Inside a robot's wrist, a small shaft takes the drive from a mitre gear to a spur gear. Its axis is parallel to the tool flange's axis, 38 mm away. Datum: the wrist centre, x toward the flange.

- Two ball bearings, 8 × 16 × 5, at x = −35 to −30 and 38 to 43.
- Mitre gear, bore 8, hub from x = 7.5 to 20, with a key 2 × 2 × 8 at x = 11 to 19. Loose spacers and a shim fill the gaps to the bearings.
- Spur gear to drive: module 1, 55 teeth, x = 45 to 53.
- Room: a 13 mm bore between the bearings, wider round the mitre gear, and on back to x = −90, and a 24.4 mm pocket ahead of x = 43. A reducer's face stands at x = 55.
- Peak 0.32 N m, reversing, at up to 5,600 rpm, in grease.
- Everything on the shaft must be held without endplay.
- 300 a year.

Centre distance and module give the teeth: 2 × 38 − 55 = 21. The tip circle is then 23 mm and fits the 24.4 mm pocket. I cut the pinion in one piece with the shaft, which spares a second key and its play.

The teeth run from x = 44.5 to 53.5, half a millimetre past the spur gear at each end and 1.5 mm short of the reducer. A 10.5 mm shoulder at x = 43 stops the front bearing's inner ring.

Everything else slides on from behind over one ground 8 mm diameter. An M5 thread at the rear end takes a nut that clamps rings, spacers and mitre gear against the shoulder. Under the nut goes a hardened washer, 5.3 × 10 × 2: the nut is only 8 mm across flats, and would find next to no face on a ring with an 8 mm bore. The 8 mm part ends 1 mm inside the rear bearing, so the washer presses on the ring and not on the shaft.

The tooth force is only 0.32 / 0.0105 = 30 N, but it reverses at speed. So the teeth are hobbed in 16MnCr5, case hardened and ground.

The model, in build123d:

```python
"""Pinion shaft of J6, the joint that turns the tool flange. z is the brief's x; the origin lies on the shaft's own axis, beside the wrist centre."""

from collections import namedtuple
from math import acos, atan2, cos, degrees, hypot, pi, radians, sin, tan
from build123d import *

CUT = Mode.SUBTRACT
CENTRE = (0, 0)


def spot(axis, u, v, h):
    return Vector({"X": (h, u, v), "Y": (u, h, v), "Z": (u, v, h)}[axis[-1]])


def sign(side):
    return -1 if side[0] == "-" else 1


def way(side):
    return spot(side, 0, 0, sign(side))


def polar(r, angle, at=CENTRE):
    return at[0] + r * cos(radians(angle)), at[1] + r * sin(radians(angle))


def arcs_round(circles, inset=0):
    """Start, middle and end of each arc of a taut line, anticlockwise round circles (u, v, r); a negative r is a hollow."""
    circles = [(u, v, r - inset) for u, v, r in circles]
    normals = [degrees(atan2(b[1] - a[1], b[0] - a[0]) - acos((a[2] - b[2]) / hypot(b[0] - a[0], b[1] - a[1]))) for a, b in zip(circles, circles[1:] + circles[:1])]
    arcs = []
    for (u, v, r), before, after in zip(circles, normals[-1:] + normals, normals):
        sweep_by = (after - before) % 360 - (360 if r < 0 else 0)
        arcs.append([polar(r, before + sweep_by * share, (u, v)) for share in (0, 0.5, 1)])
    return arcs


def outline(axis, circles, h, inset=0):
    arcs = [[spot(axis, *p, h) for p in arc] for arc in arcs_round(circles, inset)]
    return Wire([edge for arc, onward in zip(arcs, arcs[1:] + arcs[:1]) for edge in (Edge.make_three_point_arc(*arc), Edge.make_line(arc[2], onward[0]))])


def slab(axis, circles, h0, h1, inset=0):
    """An outline, extruded."""
    return Solid.extrude(Face(outline(axis, circles, h0, inset)), spot(axis, 0, 0, h1 - h0))


def polygon(corners, place):
    """A face through corners (a, b) or (a, b, radius), each laid in space by place(a, b)."""
    face = Face(Wire.make_polygon([place(*c[:2]) for c in corners]))
    for a, b, r in (c for c in corners if len(c) == 3):
        face = face.fillet_2d(r, [face.vertices().sort_by_distance(place(a, b))[0]])
    return face


def turned(profile, axis="Z", at=CENTRE):
    """A closed profile of corners (diameter, h) or (diameter, h, radius), revolved."""
    return Solid.revolve(polygon(profile, lambda d, h: spot(axis, at[0], at[1] - d / 2, h)), 360, Axis(spot(axis, *at, 0), way(axis[-1])))


Recess = namedtuple("Recess", "side at d top floor open fit seal", defaults=(0, False, False))  # open: the diameter that is free already; fit: H7, with a lead-in; seal: with the long one, as an O-ring needs
Pocket = namedtuple("Pocket", "side circles top floor")
Facing = namedtuple("Facing", "side circles top floor width", defaults=(None,))  # width: only a rim so wide stands there
Holes = namedtuple("Holes", "side places d top floor kind pitch", defaults=("drill", None))  # drill, flat, ream, tap or tap through
Groove = namedtuple("Groove", "side at d width top floor")  # d: at its middle
PITCH = {3: 0.5, 4: 0.7, 5: 0.8, 6: 1, 8: 1.25, 10: 1.5, 12: 1.75}
LEAD_IN, SEAL_LEAD_IN = (0.5, 45), (1.5, 30)  # width, and angle to the axis
LIP_CONE = 20  # degrees, on the end of a shaft that enters a lip seal
GRIP = 0.009  # off the bearings' 8 mm bore, so that rings, spacers and mitre gear slide on
DRILL_POINT = 140
OVERRUN = 2  # of a facing cut past its outline


def tap_drill(holes):
    """Pitch, core diameter, and how far the drill runs on past the thread."""
    pitch = holes.pitch or PITCH[holes.d]
    return pitch, round(holes.d - pitch + 0.01, 1), 0 if holes.kind == "tap through" else 2 * pitch


def cutters(feature):
    """What a machined feature takes away."""
    side, top, floor, out = feature.side, feature.top, feature.floor, sign(feature.side)
    if isinstance(feature, (Pocket, Facing)):
        return [slab(side, feature.circles, floor, top, -OVERRUN * isinstance(feature, Facing))]
    d = feature.d
    if isinstance(feature, Groove):
        return [turned([(d - feature.width, top), (d + feature.width, top), (d + feature.width, floor), (d - feature.width, floor)], side, feature.at)]
    if isinstance(feature, Recess):
        wide, angle = SEAL_LEAD_IN if feature.seal else LEAD_IN
        mouth = [(d + 2 * wide, top), (d, top - out * wide / tan(radians(angle)))] if feature.fit else [(d, top)]
        return [turned([(0, top), *mouth, (d, floor), (0, floor)], side, feature.at)]
    profile = [(0, top), (d, top), (d, floor)]
    if feature.kind == "tap":
        _, d, further = tap_drill(feature)
        profile += [(d, floor), (d, floor - out * further)]
    point = 0 if feature.kind in ("flat", "ream", "tap through") else d / 2 / tan(radians(DRILL_POINT / 2))
    return [turned([*profile, (0, profile[-1][1] - out * point)], side, at) for at in feature.places]


def machine(features):
    """Cuts the features from the part that is being built."""
    for holes in (False, True):
        if tools := [tool for feature in features if isinstance(feature, Holes) == holes for tool in cutters(feature)]:
            add(tools, mode=CUT)


Round = namedtuple("Round", "outside bore edge tip", defaults=((), 0.3, 0))


def stepped(steps, edge, outward, tip=0):
    """The corners (diameter, z) of a row of steps, with every projecting edge chamfered."""
    corners = []
    for k, (d, z0, z1) in enumerate(steps):
        rise = [outward * (d - steps[j][0]) / 2 if 0 <= j < len(steps) else 2 * edge for j in (k - 1, k + 1)]
        corners += [(d - 2 * outward * edge, z0), (d, z0 + edge)] if rise[0] > edge else [(d, z0)]
        corners += [(d, z1 - edge), (d - 2 * outward * edge, z1)] if rise[1] > edge else [(d, z1)]
    if tip:
        corners[-2:] = [(d, z1 - (d - tip) / 2 / tan(radians(LIP_CONE))), (tip, z1)]
    return corners


def blank(piece):
    inside = stepped(piece.bore, piece.edge, -1) if piece.bore else [(0, piece.outside[0][1]), (0, piece.outside[-1][2])]
    return turned(stepped(piece.outside, piece.edge, 1, piece.tip) + inside[::-1])


KEY_PROUD = {2: 0.8, 3: 1.2, 5: 2, 6: 2.5}
MITRE_KEY = (2, 8)
Bearing = namedtuple("Bearing", "bore outer width")
B688 = Bearing(8, 16, 5)
BACKLASH = 0.06
Gear = namedtuple("Gear", "module teeth z0 z1 backlash", defaults=(BACKLASH,))


def tip_d(gear):
    return gear.module * (gear.teeth + 2)


J6_PINION_TEETH = Gear(1, 21, 44.5, 53.5)
REAR_BEARING_X = -35
GEAR_FLOOR = 43
PINION_SHAFT = Round([(5, -44, -36), (3.9, -36, REAR_BEARING_X + 1), (B688.bore - GRIP, REAR_BEARING_X + 1, GEAR_FLOOR), (10.5, GEAR_FLOOR, J6_PINION_TEETH.z0), (tip_d(J6_PINION_TEETH), *J6_PINION_TEETH[2:4])])


def key_outline(wide, length, z=0):
    return [(0, z + s * (length - wide) / 2, wide / 2) for s in (-1, 1)]


def key_floor(key):
    """How far a key's underside lies from the axis of a wrist shaft."""
    return B688.bore / 2 + KEY_PROUD[key[0]] - key[0]


def key_seat(key, z):
    return Pocket("+X", key_outline(*key, z), B688.bore / 2, key_floor(key))


MITRE_KEY_Z = 15
PINION_SHAFT_CUTS = [key_seat(MITRE_KEY, MITRE_KEY_Z)]


def tooth_gaps(gear):
    """The spaces between involute teeth of 20 degrees, with a tooth on +x."""
    pitch_r = gear.module * gear.teeth / 2
    base_r, root_r, out_r = pitch_r * cos(radians(20)), pitch_r - 1.25 * gear.module, pitch_r + 1.1 * gear.module
    involute = lambda r: tan(acos(base_r / r)) - acos(base_r / r)
    half = lambda r: degrees((pi * gear.module / 2 + gear.backlash) / (2 * pitch_r) + involute(r) - involute(pitch_r))
    foot_r = max(base_r, root_r)
    left, right = ([Vector(*polar(r, s * half(r)), gear.z0) for r in (foot_r, pitch_r, out_r)] for s in (1, -1))
    root = [Vector(*polar(root_r, s * half(foot_r)), gear.z0) for s in (1, -1)] * (root_r < base_r)
    floor = Wire.make_polygon([left[0], *root, right[0]], close=False).edges()
    gap = Wire([Edge.make_three_point_arc(*left), *floor, Edge.make_three_point_arc(*right), Edge.make_three_point_arc(left[2], (out_r, 0, gear.z0), right[2])])
    one = Solid.extrude(Face(gap), (0, 0, gear.z1 - gear.z0))
    return [Rot(0, 0, 360 * (k + 0.5) / gear.teeth) * one for k in range(gear.teeth)]


piece = PINION_SHAFT
gear = J6_PINION_TEETH
cuts = PINION_SHAFT_CUTS

with BuildPart() as part:
    add(blank(piece))
    machine(cuts)
    add(tooth_gaps(gear), mode=CUT)

result = part.part
```
